- Sheet for the core of a ten-pole servo rotor. It carries the magnets and passes their torque to the shaft, 4.45 N m at peak over the whole core.
- All sizes are from the shaft's axis.
- Shaft: a knurled seat, 14.02 in diameter.
- Magnets: arcs with inner radius 10.3, spanning 31.5° at a pitch of 36°, 2.2 thick at their edges. They are bonded on with a 0.05 mm film.
- There are two rows of magnets, each 21 long, and the second is turned by 3° against the first.
- Speed up to 6,000 rpm. Low inertia matters.
- 8.4 million sheets a year, all alike if possible.

Two rows turned by 3° would normally ask for two sheets. One will do if it is made lopsided: the ribs between the magnets lie 1.5° off the middle between the core's small holes. A pack turned over on the same guide pins then gives the other row.

The sheet is a ring of M400-50A, 0.5 thick, so 42 make a row. Varnish bonds the pack. The 14.00 bore presses onto the knurl with 0.02. The outside is 20.5, which leaves the adhesive its 0.05.

The gap between two magnets is 0.81 wide at their inner radius. The ribs are 0.75 wide and stand 0.5 proud, enough to place a magnet while its adhesive sets.

Ten holes of 1.5 at radius 8.6 take out a tenth of the ring's area. They leave 0.85 mm of steel to the bore and 0.9 to the outside.

The model, in CadQuery:

```python
"""Rotor lamination. Ribs between the poles place the magnets. They lie half the skew off the middle between the holes: a pack turned over on the same guide pins is the second row."""

import cadquery as cq

LAMINATION = 0.5
POLES = 10
SKEW = 3
ROTOR_CORE_D = 20.5
ROTOR_SEAT_D = 14
LIGHTENING_D, LIGHTENING_R, POLE_RIB_W, POLE_RIB_H = 1.5, 8.6, 0.75, 0.5

ribs = (
    cq.Workplane("XY")
    .polarArray(ROTOR_CORE_D / 2 - POLE_RIB_H, 180 / POLES - SKEW / 2, 360, POLES)
    .slot2D(4 * POLE_RIB_H, POLE_RIB_W)
    .extrude(LAMINATION)
)

lamination = (
    cq.Workplane("XY")
    .circle(ROTOR_CORE_D / 2)
    .extrude(LAMINATION)
    .union(ribs)
    .faces(">Z")
    .workplane(origin=(0, 0, LAMINATION))
    .hole(ROTOR_SEAT_D)
    .polarArray(LIGHTENING_R, 0, 360, POLES)
    .hole(LIGHTENING_D)
)

result = lamination
```
